Oil is thrown about inside a gear case and drips from its roof. Part of it has to reach a pocket that feeds two shaft bearings. Please design the piece that catches it and leads it there, by gravity alone.

Datum: the front face of the bearing boss is z = 0, z pointing into the case. Height y counts from the plane of the two shafts, and x from midway between them. The pocket is a 90° vee whose flanks would meet at y = 48. It is open at the top, at y = 64, and also toward you at z = 0, where oil would run out. The boss has two M5 threads at x = ±19, y = 51.

A disc throws the oil at z = 66 to 68. It has a radius of 75 and turns about x = 60 or -60. The roof lies at y = 90 from z = 30 on, and the end wall at z = 100. Everything is oily and below 200 °C. Quantity: 300 a year.

The job is a sloping channel with a foot, and nothing loads it but oil. One piece of 2 mm DC01 sheet does both, cut on the laser and bent. Oil protects it from rust.

The foot is a 52 × 14 mm tab on the boss face, held by two M5 screws. It and the neck above it close the open front of the vee up to about y = 59, so oil stands in the pocket instead of running out.

From the neck the sheet bends by 85°, not 90°. The channel therefore falls 5° toward the pocket. It is 30 mm wide with 12 mm walls, and reaches about z = 83, some 15 mm beyond the disc, so it lies under the roof on both sides of the disc's plane. At its far end its walls reach y = 83, still 7 mm under the roof.

The neck is 22 mm wide, narrower than the channel, so the side walls can be folded without tearing into the cross bend.

The part in build123d (millimetres):

```python
"""Gear gutter."""

from build123d import *

CLEAR = {4: 4.5, 5: 5.5, 6: 6.6, 8: 9, 10: 11, 12: 14.5, 16: 18}
BRIDGE_TOP = 64
GUTTER_W, GUTTER_H, GUTTER_T, GUTTER_BEND, GUTTER_FALL = 30, 12, 2, 2, 5  # it falls by so many degrees toward the pocket
GEAR_GUTTER_L = 80
TAB_W, TAB_H, TAB_CORNER, TAB_SCREWS, TAB_UP = 52, 14, 3, 38, 51  # the gutter's foot, which shuts the pocket's front
TAB_HOLES = [Pos(side * TAB_SCREWS / 2, TAB_UP) for side in (1, -1)]
length = GEAR_GUTTER_L

t, outer = GUTTER_T, GUTTER_BEND + GUTTER_T
neck, bend_y = GUTTER_W - 2 * outer, BRIDGE_TOP - GUTTER_BEND
bend = Axis((0, bend_y, outer), (1, 0, 0))
floor = Pos(bend.position) * Rot(-GUTTER_FALL, 0, 0) * Pos(0, GUTTER_BEND)
upright = (Align.CENTER, Align.MIN)
with BuildPart() as part:
    with BuildSketch() as tab:
        with Locations((0, TAB_UP)):
            RectangleRounded(TAB_W, TAB_H, TAB_CORNER)
            Rectangle(neck, bend_y - TAB_UP, align=upright)
        fillet(tab.vertices().filter_by_position(Axis.X, -neck / 2 - 1, neck / 2 + 1).group_by(Axis.Y)[0], t)
        with Locations(TAB_HOLES):
            Circle(CLEAR[5] / 2, mode=Mode.SUBTRACT)
    extrude(amount=t)
    revolve(part.faces().sort_by(Axis.Y)[-1], bend, 90 - GUTTER_FALL)
    with BuildSketch(Plane(floor)):  # the walls start one thickness beyond the bend
        Rectangle(neck, t, align=upright)
    extrude(amount=t)
    with BuildSketch(Plane(floor).offset(t)):
        RectangleRounded(GUTTER_W, 2 * GUTTER_H, outer, align=upright)
        offset(amount=-t, mode=Mode.SUBTRACT)
        Rectangle(GUTTER_W, GUTTER_H, align=upright, mode=Mode.INTERSECT)
    extrude(amount=length - t)

result = part.part
```
